A battery box of thin aluminium, 606 mm wide with 1.9 mm walls, is held in its vehicle by hard parts that would dent it. We want one small piece that protects the box at five places on its two end walls.

- **Inner end, twice:** a rubber buffer 30 mm across, its axis 15 mm in from the box's side, presses with 1 kN.
- **Outer end, twice:** a steel clamp 44 mm tall laps the last 18 mm of the wall and presses with 1 kN.
- **Outer end, once:** a latch bolt 14 mm tall stops the box from being pulled out. Its tip reaches only 4 mm inside the box's side, and the flat of the wall ends 4.75 mm short of that side, at a welded corner.

About 5 mm is free between wall and clamps, and at the buffers once they are pressed. At the latch bolt it is 11.4 mm, since the bolt has to drop in before the box meets its buffers. Spray gets in. With five per vehicle, the need is 5,000 a year.

Buffers and clamps only press the piece against the wall. A plain plate, bonded on, is therefore enough, and the bond merely keeps it in place. The latch bolt bears just past the flat of the wall, so there it also levers at the bond, which has to be a structural adhesive. The plate is 5052, like the box, so spray sets up no corrosion between them.

At 70 × 36 mm it covers the whole buffer and spreads the load inward over the thin wall. The clamp bears on 18 × 36 mm of it, only 1.5 MPa. The thickness of 4.76 mm fills the free space at buffers and clamps, and leaves 6.6 mm before the latch bolt. For the latch the plate is bonded 3 mm proud of the box's side, which raises the bolt's hold from 4 to 7 mm.

With no holes and no handed shape, one laser-cut blank serves everywhere. The corners are rounded to 3 mm.

The model, in CadQuery:

```python
"""Strike plate."""

import cadquery as cq

PLATE = 4.76


result = (
    cq.Workplane("XY")
    .rect(70, 36)
    .extrude(PLATE)
    .edges("|Z")
    .fillet(3)
)
```
